A short mast on the roof of a crate cart holds a screen and a beacon. It starts upright and then leans back; this part is the upright foot.

- Below: a flat, level roof of welded aluminium sheet.
- Above: a mast arm of rectangular aluminium tube, 50 mm wide and 100 mm deep, leaning 30° aft. Its axis meets the foot's axis 54 mm above the roof.
- Three leads with plugs of up to 21 mm rise inside, through a roof hole 20 mm aft of the foot's axis.
- Load: someone pulls the screen fore and aft with 200 N, 345 mm above the roof. Sideways, struts brace the head.
- The joint should look clean, since the mast stands at eye level.
- It is coated with the rack. 20 a year.

For a smooth knee, both tubes must show the same outline where they meet. That happens only if the joint plane halves the bend, so the top of this foot is cut at 15°. Along its axis it is 54 mm long, 67 mm at the front and 41 mm at the rear. The lower end is cut square for the roof.

The section is the arm's, 50 × 100 mm, with a 2 mm wall and the deep side fore and aft, where the load acts. 200 N at 345 mm gives 69 N m; with a section modulus of 15,500 mm³ that is 4.5 MPa, low even for aluminium softened by welding.

The hollow inside, 46 × 96 mm, passes the plugs one after another.

6063 tube welds to the aluminium roof, and two saw cuts make the part.

The part in build123d (millimetres):

```python
"""Mast stub."""

from build123d import *

ROOF_Z = 1300
LEAD_IN = 0.5  # chamfer on bores and shaft ends
RACK_WALL = 2
RACK_CORNER = 2
MAST = (50, 100)
MAST_KNEE_Z = 1354
MAST_LEAN = 30
BOTTOM = (Align.CENTER, Align.CENTER, Align.MIN)


def facing(origin, z_dir, x_dir=None):
    """A place whose Z points along z_dir."""
    return Location(Plane(origin, x_dir=x_dir, z_dir=z_dir))


def tube_section(width, height, wall, corner):
    with BuildSketch() as section:
        RectangleRounded(width, height, corner)
        if corner > wall:
            RectangleRounded(width - 2 * wall, height - 2 * wall, corner - wall, mode=Mode.SUBTRACT)
        else:
            Rectangle(width - 2 * wall, height - 2 * wall, mode=Mode.SUBTRACT)
    return section.sketch


def drill(bores):
    """Drills each bore into the piece that is being built."""
    for bore in bores:
        with Locations(facing(bore.at, bore.along)):
            Cylinder(bore.d / 2, bore.depth, align=BOTTOM, mode=Mode.SUBTRACT)
            if bore.sunk:
                Cone(bore.d / 2 + LEAD_IN, bore.d / 2, LEAD_IN, align=BOTTOM, mode=Mode.SUBTRACT)


def mitred_tube(section, length, start, end, bores=()):
    """A tube along Z from 0 to length, whose ends slope by so many degrees toward +Y."""
    with BuildPart() as tube:
        extrude(Plane.XY.offset(-section[1]) * tube_section(*section), length + 2 * section[1])
        split(bisect_by=Plane(Rot(start, 0, 0)), keep=Keep.TOP)
        split(bisect_by=Plane(Pos(0, 0, length) * Rot(end, 0, 0)), keep=Keep.BOTTOM)
        drill(bores)
    return tube.part


MAST_TUBE = (*MAST, RACK_WALL, RACK_CORNER)
MAST_STUB_CUT = (MAST_KNEE_Z - ROOF_Z, 0, -MAST_LEAN / 2)

result = mitred_tube(MAST_TUBE, *MAST_STUB_CUT)
```
